This piece closes the gear case of a robot vacuum cleaner's brush roller and carries one end of the floating roller unit. Datum: roller axis; x rearward, y up, z outward from the case's mounting face. The floor is at y −17.8.

The case's rim, at z 12.8, wraps circles of radius 12.5 at (−35.1, 12.2), 17.9 at (−17.6, 6.1) and 13.8 at the datum. It has screw bosses for 2.2 mm screws at (14.7, 3), (−38, 25.4) and (−31, −7.4). A 2 mm idler pin ends at z 14.9 at (−17.6, 6.1). The output gear's journal, 3.85 mm across at its tip, ends at z 14.6 on the datum, with 3 N at 1,350 rpm.

The unit swings 7 degrees in a 5.2 mm saddle at (−40, 0.7), z 16.8 to 20.8. Lowered, it rests on a floor plate at y −3.8, beyond z 16.7. Door sills slide in from the front along the belly, at y −6.8, and push with up to 15 N, half the robot's weight. 100,000 a year.

One moulding can be lid, gear bearing, pivot and skid, if it is stiff enough to hold the gear centres. So I use nylon with 30% glass, as a plate 1.8 mm thick that follows the case's rim.

For the output journal it has a 4.05 mm bore, in a boss 7.5 mm across. The idler pin is held tight in a blind 1.98 mm seat, so it cannot wander out. Three 2.5 mm holes take the screws.

The pivot is a 4.9 mm stub that runs to z 21, cored by a 2 mm hole so that it does not sink. From the edge of the output boss a 4 mm peg reaches over the floor plate and stops the unit when it is down.

Below the gears the plate runs on into a skid. It starts just above the belly's level and slopes down at about 16 degrees to 4.5 mm above the floor, so a sill lifts the unit and does not catch the case.

The part in build123d (millimetres):

```python
"""Roller gear cover."""

import math
from build123d import *

DRAFT = 0.7
WALL = 1.8
SCAR_ROOM = 0.7  # left before the scar of a gate
BIG = (2.9, 9.5)
SMALL = (2.2, 6.5)
CLEAR = {BIG: 3.2, SMALL: 2.5}
FLOOR_Z = 14
PINION = (0.6, 12, 0.3)
ROLLER_WHEEL_1, ROLLER_PINION_2, ROLLER_WHEEL_2 = (0.6, 50, -0.3), (0.6, 26, 0), (0.6, 36, 0)
PIN_L = 14
PIN_SEAT = 1.98
PIN_Z = 0.9
PINION_GATE_R = 2.35
CASE_H = 12.8  # depth of the gear case


def centres(a, b):
    return a[0] * (a[1] + b[1]) / 2


ROLLER_Z = 17.8
SKID_Y = (-42, -17)
SKID_Z = 12
FRAME_PIVOT, TRUNNION_D = (-40, 0.7), 5  # from the roller's axis
ROLLER_REACH, ROLLER_TURN = centres(PINION, ROLLER_WHEEL_1) + centres(ROLLER_PINION_2, ROLLER_WHEEL_2), 160.8
ROLLER_MOTOR = (ROLLER_REACH * math.cos(math.radians(ROLLER_TURN)), ROLLER_REACH * math.sin(math.radians(ROLLER_TURN)))
ROLLER_IDLER = (ROLLER_MOTOR[0] / 2, ROLLER_MOTOR[1] / 2)
ROLLER_SCREWS = [(14.7, 3), (-38, 25.4), (-31, -7.4)]
GUARD_Z = 3.5
CUT = Mode.SUBTRACT
ORIGIN = [(0, 0)]


def polar(r, angle):
    return r * math.cos(math.radians(angle)), r * math.sin(math.radians(angle))


def poly(*corners):
    """Corners are (x, y) or (x, y, radius)."""
    points = [corner[:2] for corner in corners]
    twice_area = sum(a[0] * b[1] - a[1] * b[0] for a, b in zip(points, points[1:] + points[:1]))
    with BuildSketch() as sketch:
        Polygon(*(points if twice_area > 0 else points[::-1]), align=None)
        for x, y, *r in corners:
            if r:
                fillet(sketch.vertices().sort_by_distance((x, y, 0))[0], *r)
    return sketch.sketch


def hull(*circles):
    """The outline drawn tight round circles (x, y, r), given anticlockwise."""
    pairs = list(zip(circles, circles[1:] + circles[:1]))
    ways = [math.degrees(math.atan2(b[1] - a[1], b[0] - a[0]) - math.acos((a[2] - b[2]) / math.dist(a[:2], b[:2]))) for a, b in pairs]
    on = lambda c, way: Vector(c[:2]) + Vector(polar(c[2], way))
    with BuildSketch() as sketch:
        with BuildLine():
            for (a, b), way, after in zip(pairs, ways, ways[1:] + ways[:1]):
                Line(on(a, way), on(b, way))
                ThreePointArc(on(b, way), on(b, way + (after - way) % 360 / 2), on(b, after))
        make_face()
    return sketch.sketch


def prism(sketch, z0, z1, draft=DRAFT, on=Plane.XY):
    """The sketch at z0, drawn out to z1 and narrowing by the draft on its way."""
    face = sketch.faces()[0]
    face, way = face if face.normal_at().Z > 0 else -face, Vector(0, 0, abs(z1 - z0))
    solid = Solid.extrude_taper(face, way, draft) if draft else Solid.extrude(face, way)
    return (solid if z1 > z0 else solid.mirror(Plane.XY)).moved(on.location * Pos(0, 0, z0))


def revolved(profile):
    """The profile (r, z) turned about z."""
    return Solid.revolve(poly(*profile).face().moved(Plane.XZ.location), 360, Axis.Z)


def pad(sketch, z0, z1, draft=DRAFT, mode=Mode.ADD, at=ORIGIN, on=Plane.XY):
    solid = prism(sketch, z0, z1, draft, on)
    with Locations(*at):
        add(solid, mode=mode)


def turned(profile, mode=Mode.ADD, at=ORIGIN):
    solid = revolved(profile)
    with Locations(*at):
        add(solid, mode=mode)


def post(d, root, tip, at=ORIGIN, draft=DRAFT, mode=Mode.ADD):
    """A round boss, d across at its tip and wider by the draft at its root."""
    turned([(0, root), (d / 2 + abs(tip - root) * math.tan(math.radians(draft)), root), (d / 2, tip), (0, tip)], mode, at)


def hole(d, mouth, end, at=ORIGIN, draft=0, lead=0):
    """A hole, d across at its end, with a lead-in chamfer at its mouth."""
    r, way = d / 2 + abs(end - mouth) * math.tan(math.radians(draft)), math.copysign(lead, end - mouth)
    turned([(0, mouth), *[(r + lead, mouth)] * bool(lead), (r, mouth + way), (d / 2, end), (0, end)], CUT, at)


def pin_seats(mouth, top, pin_end, at):
    """Blind seats in a cover for the ends of the gears' pins. Round the first runs a groove for the scar of its gear's gate."""
    post(5.2, top, pin_end + 1.3, at, 3)
    hole(PIN_SEAT, mouth, pin_end + 0.1, at, lead=0.3)
    floor = mouth - 0.2 + SCAR_ROOM
    turned([(PINION_GATE_R - 0.7, mouth), (PINION_GATE_R + 1.2, mouth), (PINION_GATE_R + 0.7, floor), (PINION_GATE_R - 0.65, floor)], CUT, at[:1])


def roller_case_outline(less):
    return hull((*ROLLER_MOTOR, 12.5 - less), (*ROLLER_IDLER, 17.9 - less), (0, 0, 13.8 - less), (*ROLLER_IDLER, 17.9 - less))


top = CASE_H + WALL
with BuildPart() as cover:
    pad(roller_case_outline(0), CASE_H, top, 0)
    post(5.2, CASE_H, top, ROLLER_SCREWS, 0)
    pad(hull((SKID_Y[0] - 2, SKID_Z + 1 - ROLLER_Z, 1.5), (SKID_Y[1] - 2, GUARD_Z + 2.5 - ROLLER_Z, 1.5), (0, 0, 13.8), (*ROLLER_MOTOR, 5)), CASE_H, top, 0)  # a skid beside the gear case
    post(9, CASE_H, top + 2, [FRAME_PIVOT])
    post(TRUNNION_D - 0.08, top + 2, top + 6.4, [FRAME_PIVOT], 0.5)
    hole(2, CASE_H, top + 4.6, [FRAME_PIVOT], 1)
    post(4, top, top + 6.4, [(-2.5, FLOOR_Z + 2.03 - ROLLER_Z)], 0.5)  # rests on the floor of the chassis
    post(7.5, top, top + 1.8, draft=0)
    hole(4.05, CASE_H, top + 0.2, lead=0.3)
    hole(2.4, top + 0.2, top + SCAR_ROOM, draft=10)  # a dimple for the output wheel's gate
    pin_seats(CASE_H, top, PIN_Z + PIN_L, [ROLLER_IDLER])
    hole(CLEAR[SMALL], CASE_H, top, ROLLER_SCREWS)

result = cover.part
```
